A film carriage comes down a mast at up to 5 m/min. If it lands on a foot, this part must give way upward and work a switch. x runs rearward from the carriage's front edge, y across.
- It hangs 8 mm under the carriage's base and may rise until it meets it.
- Base outline: (0, -140), (225, -140) with radius 8, (225, -30) radius 40, (181, 190) radius 20, (0, 190). All of it must be covered.
- It hangs on four bought clinch posts, which need 7.1 mm holes at (44, -120), (44, 170), (165, 165) and (204, -25).
- Switch plunger: comes down at (104, 5).
- Screw heads under the base: 10.5 mm across at (90, 60) and (85, 160), 17.5 mm at (169, -88), up to 5.5 mm high.
- Lifting force: about 15 N, switch included.
- 250 a year.

The part works by its own weight: it has to fall back after a touch, yet lift off a foot easily. A flat sheet of 2 mm S235 in the base's outline weighs about 1.1 kg, or 11 N, which leaves a few newtons for the switch's spring. Sheet of 3 mm would weigh 16 N and exceed the limit alone.

It copies the base's outline exactly, so there is no edge of the base that could land on a foot beside it.

Three holes let it rise the full 8 mm. They are 13 mm over the two small screw heads and 20 mm over the large one; without them the plate would stop on a head after 2.5 mm. At the plunger the sheet is left whole, to press on it.

The four post holes are sized for clinching, so the underside stays free of nuts. Laser cutting and powder coating finish it.

CAD program (build123d, mm):

```python
"""Guard plate. The carriage's front edge, the brief's x = 0, lies at x = 101 here; y is the same."""

from itertools import pairwise
from build123d import *

TROLLEY_X = (32, 101)
BACK_Y = (-140, 190)
BASE_X = 326
BASE_OUTLINE = [(TROLLEY_X[1], BACK_Y[0]), (BASE_X, BACK_Y[0], 8), (BASE_X, -30, 40), (282, BACK_Y[1], 20), (TROLLEY_X[1], BACK_Y[1])]
GUARD_T = 2
GUARD_POST_D = 7.1
GUARD_POSTS = [(145, -120), (145, 170), (266, 165), (305, -25)]
IDLERS_AT = [(191, 60), (186, 160)]
REEL_AT = (270, -88)
Z = Vector(0, 0, 1)


def level(z):
    """Sketch plane with x, y."""
    return Plane.XY.offset(z)


def outline(plane, corners, ease=fillet):
    """A sketch through corners (u, v) or (u, v, radius)."""
    area = sum(a[0] * b[1] - a[1] * b[0] for a, b in pairwise([*corners, corners[0]]))
    with BuildSketch(plane) as sketch:
        Polygon(*[c[:2] for c in corners][::1 if area > 0 else -1], align=None)
        for corner in corners:
            if len(corner) > 2:
                ease(sketch.vertices().sort_by_distance((*corner[:2], 0))[0], corner[2])
    return sketch.sketch


def holes(plane, d, points, reach=13):
    """Holes square to the plane, reaching to both sides of it."""
    with Locations(plane), Locations(*points):
        Hole(d / 2, reach)


with BuildPart() as plate:
    extrude(outline(level(0), BASE_OUTLINE), GUARD_T, dir=Z)
    holes(level(0), GUARD_POST_D, GUARD_POSTS)
    holes(level(0), 13, IDLERS_AT)  # these pass over the screw heads
    holes(level(0), 20, [REEL_AT])

result = plate.part
```
